A rover's track is tightened by moving its front idler along the suspension rails, and one of these parts on each rail's outer face guides the idler's axle, which has a 20 mm seat. Measured from the rear one of two M12 clamp bolts in the rail, the front bolt lies 103 mm ahead and 37 mm lower, and the axle travels 3 mm below the rear bolt's level, from 36 to 234 mm ahead. A road wheel's 25 mm spacer stands in the way 166 mm behind and 33 mm below the same bolt. The axle may press up with 2.37 kN on a single carrier; four are needed.

Guiding and clamping can share the same two bolts if the carrier is a flat plate with two long slots. It is laser cut from 8 mm S355 and zinc plated.

Each slot is 12.3 mm wide and gives exactly 198 mm of travel, so its ends are also the stops. Two bolts at different heights hold the plate level. Run right out, the axle stands 131 mm ahead of the front bolt, and 2,370 N there make 310 Nm, which the pair takes as a couple over 103 mm.

The front slot passes under the axle's hole, with about 18 mm of steel between them. Behind, the lower edge steps up to a narrow tail, which clears the road wheel's spacer by 1.5 mm when the idler is fully backed off.

The model, in CadQuery:

```python
"""Idler carrier."""

import cadquery as cq

LUG_TOP = 22
WHEEL_BEARING = (20, 47, 14)
IDLER_D = 200
IDLER_Z = LUG_TOP + IDLER_D / 2
CARRIER_T, CARRIER_RIM, CARRIER_END, CARRIER_HEEL, IDLER_RANGE = 8, 16, 20, 196, (1268, 1466)  # over 20 is left to take up a stretched track
CLAMP_RISE, CLAMP_DROP = 3, 34  # the rear clamp bolts hold the adjuster bar, and the idler's axle passes over the front ones
CLAMPS = (cq.Vector(1232, IDLER_Z + CLAMP_RISE), cq.Vector(1335, IDLER_Z - CLAMP_DROP))
AXLE_D = 28


def make_idler_carrier():
    """Slides on the rail's two clamp bolts; the ends of its slots are the ends of the idler's travel. Its tail passes over the last road wheel's spacer.
    The origin is the centre of the axle's hole, halfway through the plate, with x forward and y up; IDLER_RANGE and CLAMPS count from the frame's rear end and the ground."""
    travel, middle = IDLER_RANGE[1] - IDLER_RANGE[0], cq.Vector(sum(IDLER_RANGE) / 2, IDLER_Z)
    upper, lower = (clamp - middle for clamp in CLAMPS)
    tail, nose, top = upper.x - travel / 2 - CARRIER_END, lower.x + travel / 2 + CARRIER_RIM, upper.y + CARRIER_RIM
    plate = (
        cq.Workplane("XY")
        .polyline([(tail, top), (tail, -CARRIER_RIM), (-CARRIER_HEEL, -CARRIER_RIM), (lower.x - travel / 2 - CARRIER_RIM, lower.y - CARRIER_END),
                   (nose, lower.y - CARRIER_RIM), (nose, lower.y + CARRIER_RIM), (AXLE_D, -CARRIER_RIM / 2), (AXLE_D / 2, top)])
        .close()
        .extrude(CARRIER_T / 2, both=True)
        .edges("|Z")
        .fillet(14)
    )
    axle_hole = cq.Workplane("XY").circle((WHEEL_BEARING[0] + 0.2) / 2).extrude(CARRIER_T, both=True)
    slots = (
        cq.Workplane("XY")
        .pushPoints([(upper.x, upper.y), (lower.x, lower.y)])
        .slot2D(travel - 0.3 + 12.3, 12.3)
        .extrude(CARRIER_T, both=True)
    )
    return plate.cut(axle_hole).cut(slots)


result = make_idler_carrier()
```
